A hollow ball screw raises the load table of a warehouse robot. Its nut must be driven round by a pinion while it hangs in one large bearing. This part joins nut, bearing and drive. Heights are from the bearing's top face.

- Bearing: 250 mm bore, from 0 down to −20. Its inner ring turns with the part and is clamped from below by a ring with sixteen M4 screws on a 238 mm circle.
- Nut: body 224 mm, flange 254 mm across and 9 mm thick with its underside at +8; eight M5 screws on a 238 mm circle.
- Pinion: module 2.5, 20°, 24 teeth, 180 mm from the axis, from +5 to +25.
- A fixed ring, 278 mm inside, lies round the part from 0 to +4.
- The table comes down to +27, and the screw's 246 mm flange to +19.
- Load: 25 kN downward and 90 N m at the drive's limit.
- 300 a year.

The centre distance and the pinion leave 120 teeth, with a pitch circle of 300 mm. One piece carries teeth, nut seat and bearing seat, so all three run true to each other. It is turned from 42CrMo4 and then hobbed. At 90 N m the teeth carry only 600 N, so a quenched and tempered steel is enough without case hardening.

The spigot is 250.03 mm, a tight fit, because the bearing's inner ring turns with it. It is 19.8 mm long against the ring's 20, so the clamping ring bears on the bearing and not on the gear.

The teeth stand from +6 to +24. A sloping neck below them passes inside the fixed ring with about 4 mm to spare, and the teeth clear its top by 2 mm. The nut's flange sits in a recess that widens upward, where the screw's flange comes down. Nut and clamp screws share a circle from opposite faces, each in a hole about 10 mm deep, with 8 mm of steel left between them.

The part in CadQuery (millimetres):

```python
"""Lift gear. The bearing's top face, from which the brief's heights run, lies at z = 169."""

import math
import cadquery as cq

DECK_Z = 144
RACE_D = 250
RACE_W = 20
RACE_LAP = 6
RACE_SPIGOT = RACE_D + 0.03
NIP = 0.2
HOUSING_T = 25
NUT_D = 224
NUT_TOP = 186
NUT_FLANGE_D = 254
NUT_FLANGE_T = 9
NUT_SCREW_R = 119
RETAINER_THREAD = 10
MODULE, BACKLASH = 2.5, 0.1
LIFT_TEETH = 120
LIFT_TEETH_Z = (175, 193)
HOUSING_TOP = DECK_Z + HOUSING_T
LIFT_RACE_Z = HOUSING_TOP - RACE_W


def polar(r, angle):
    return (r * math.cos(math.radians(angle)), r * math.sin(math.radians(angle)))


def gear_outline(workplane, teeth):
    """20 degree involute teeth, the first on +x."""
    pitch_r, pressure = MODULE * teeth / 2, math.radians(20)
    base_r, root_r, tip_r = pitch_r * math.cos(pressure), pitch_r - 1.25 * MODULE, pitch_r + MODULE

    def half(r):
        roll = math.acos(min(base_r / r, 1))
        return math.degrees((math.pi * MODULE / 2 - BACKLASH) / (2 * pitch_r) + math.tan(pressure) - pressure - math.tan(roll) + roll)

    step = 360 / teeth
    outline = workplane.moveTo(*polar(root_r, -half(root_r)))
    for k in range(teeth):
        a = k * step
        outline = (
            outline
            .threePointArc(polar(pitch_r, a - half(pitch_r)), polar(tip_r, a - half(tip_r)))
            .threePointArc(polar(tip_r, a), polar(tip_r, a + half(tip_r)))
            .threePointArc(polar(pitch_r, a + half(pitch_r)), polar(root_r, a + half(root_r)))
            .threePointArc(polar(root_r, a + step / 2), polar(root_r, a + step - half(root_r)))
        )
    return outline.close()


NUT_SEAT = NUT_TOP - NUT_FLANGE_T
LIFT_TIP_R = MODULE * (LIFT_TEETH / 2 + 1)
BODY_R = LIFT_TIP_R - 3 * MODULE
LIFT_GEAR_SECTION = [
    (NUT_D / 2, LIFT_RACE_Z + NIP + 0.5),
    (NUT_D / 2 + 0.5, LIFT_RACE_Z + NIP),
    (RACE_SPIGOT / 2 - 1, LIFT_RACE_Z + NIP),
    (RACE_SPIGOT / 2, LIFT_RACE_Z + NIP + 1),
    (RACE_SPIGOT / 2, HOUSING_TOP),
    (RACE_D / 2 + RACE_LAP, HOUSING_TOP),
    (RACE_D / 2 + 2 * RACE_LAP, LIFT_TEETH_Z[0]),
    (BODY_R, LIFT_TEETH_Z[0]),
    (BODY_R, LIFT_TEETH_Z[1]),
    (NUT_FLANGE_D / 2 + 10, LIFT_TEETH_Z[1]),
    (NUT_FLANGE_D / 2 + 1, NUT_SEAT + 6),
    (NUT_FLANGE_D / 2 + 1, NUT_SEAT),
    (NUT_D / 2 + 1, NUT_SEAT),
    (NUT_D / 2, NUT_SEAT - 1),
]

body = cq.Workplane("XZ").polyline(LIFT_GEAR_SECTION).close().revolve(360, (0, 0, 0), (0, 1, 0))

nut_screws = (
    cq.Workplane("XY", origin=(0, 0, NUT_SEAT))
    .polarArray(NUT_SCREW_R, 22.5, 360, 8)
    .circle(5 / 2)
    .extrude(-10)
)
keeper_screws = (
    cq.Workplane("XY", origin=(0, 0, LIFT_RACE_Z))
    .polarArray(NUT_SCREW_R, 0, 360, 16)
    .circle(4 / 2)
    .extrude(RETAINER_THREAD)
)

rim = cq.Workplane("XY", origin=(0, 0, LIFT_TEETH_Z[0])).circle(LIFT_TIP_R - 4 * MODULE)
teeth = gear_outline(rim, LIFT_TEETH).extrude(LIFT_TEETH_Z[1] - LIFT_TEETH_Z[0])

result = body.cut(nut_screws).cut(keeper_screws).union(teeth)
```
